Behind a control cabinet, an open-topped housing shelters the air filter and guides the supply lines. Coordinates start at the cabinet's rear left corner on the floor, with x = 0 on its back, y along it and the roof at z = 680; the housing is welded to the back, above a cable duct that ends at z = 458 and spans y = 50 to 250. It carries an air unit 66 mm deep and 174 high (M5 at y = 150, z = 530 and 610) and a conduit clamp (M6 at y = 222 and 250, z = 707), both on the wall facing the cabinet's back. An air elbow needs a 22.5 mm hole in the left wall at x = −40, z = 590, a pendant lead hangs over that wall near x = −120, and a 48 mm conduit leaves over the right one. The yearly need is 40.

The cabinet's back can serve as the fourth wall, so I fold a simple channel from 2 mm DC01 and weld its two free edges on. It is 272 mm deep and 330 wide, from y = 50 to 380, and starts at z = 460, just above the duct. The depth leaves about 200 mm in front of the air unit for hoses and a hand.

The rim follows the lines. The left wall ends at z = 736, and at 682 in the third farthest from the cabinet, with a rounded notch down to 630 for the pendant lead. The right wall drops to 680, so that the conduit passes over it. The rear wall keeps its height behind the conduit, up to 822, and steps down toward the left.

All openings are in the flat blank. It is too large to tumble, so its edges are broken 0.3 mm by hand.

CAD program (CadQuery, mm):

```python
"""Cable box."""

import cadquery as cq

EDGE_BREAK = 0.3
CLEARANCE = {3: 3.4, 4: 4.5, 5: 5.5, 6: 6.6, 8: 9, 10: 11, 12: 13.5, 16: 18, 20: 22}


def block(x0, x1, y0, y1, z0, z1):
    return cq.Workplane("XY", origin=(x0, y0, z0)).box(x1 - x0, y1 - y0, z1 - z0, centered=False)


CAB_TOP = 680
DUCT_Y = (50, 250)
BOX_DEEP = 272
BOX_T = 2
AIR_PORT = (-40, 590)  # x, z
AIR_UNIT_BOLTS = [(150, 570 - 40), (150, 570 + 40)]  # y, z in the cable box
CONDUIT_CLAMP_BOLTS = [(236 - 14, 707), (236 + 14, 707)]


def channel(deep, y0, y1, z0, z1):
    """A folded channel that stands against the cabinet's back."""
    outside = block(-deep, 0, y0, y1, z0, z1).edges("|Z and <X").fillet(2 * BOX_T)
    inside = block(BOX_T - deep, 0, y0 + BOX_T, y1 - BOX_T, z0, z1).edges("|Z and <X").fillet(BOX_T)
    return outside.cut(inside)


def window(x0, x1, z0, z1, r, y):
    """A rounded opening through a side wall, from y toward -y."""
    return (
        cq.Workplane("XZ", origin=(0, y, 0))
        .moveTo((x0 + x1) / 2, (z0 + z1) / 2)
        .rect(x1 - x0, z1 - z0)
        .extrude(BOX_T)
        .edges("|Y")
        .fillet(r)
    )


def on_cut(e):
    """Whether an edge runs along a cut, not across the sheet or along a bend."""
    c, bend = e.Center(), 2 * BOX_T
    along_bend = (
        abs(c.x - (bend - BOX_DEEP)) < 0.01
        or abs(c.y - (DUCT_Y[0] + bend)) < 0.01
        or abs(c.y - (DUCT_Y[0] + 330 - bend)) < 0.01
    )
    return e.Length() > BOX_T + 0.01 and not along_bend


box = (
    channel(BOX_DEEP, DUCT_Y[0], DUCT_Y[0] + 330, 460, 822)
    .cut(block(-280, 5, 0, DUCT_Y[0] + 210, 736, 830))
    .cut(window(-140, -100, 630, 760, 15, DUCT_Y[0] + BOX_T))  # notch for the pendant's lead
    .cut(window(-262, 30, CAB_TOP, 850, 15, DUCT_Y[0] + 330))  # the welding supply's conduit passes over this wall
    .cut(block(-280, -185, 0, DUCT_Y[0] + 100, 682, 830))
)
box = box.edges().filter(on_cut).chamfer(EDGE_BREAK)

air_port = cq.Workplane("XZ", origin=(0, DUCT_Y[0] + BOX_T, 0)).moveTo(*AIR_PORT).circle(22.5 / 2).extrude(BOX_T)
back = cq.Workplane("YZ", origin=(-BOX_DEEP, 0, 0))
air_unit_holes = back.pushPoints(AIR_UNIT_BOLTS).circle(CLEARANCE[5] / 2).extrude(BOX_T)
conduit_clamp_holes = back.pushPoints(CONDUIT_CLAMP_BOLTS).circle(CLEARANCE[6] / 2).extrude(BOX_T)

result = box.cut(air_port).cut(air_unit_holes).cut(conduit_clamp_holes)
```
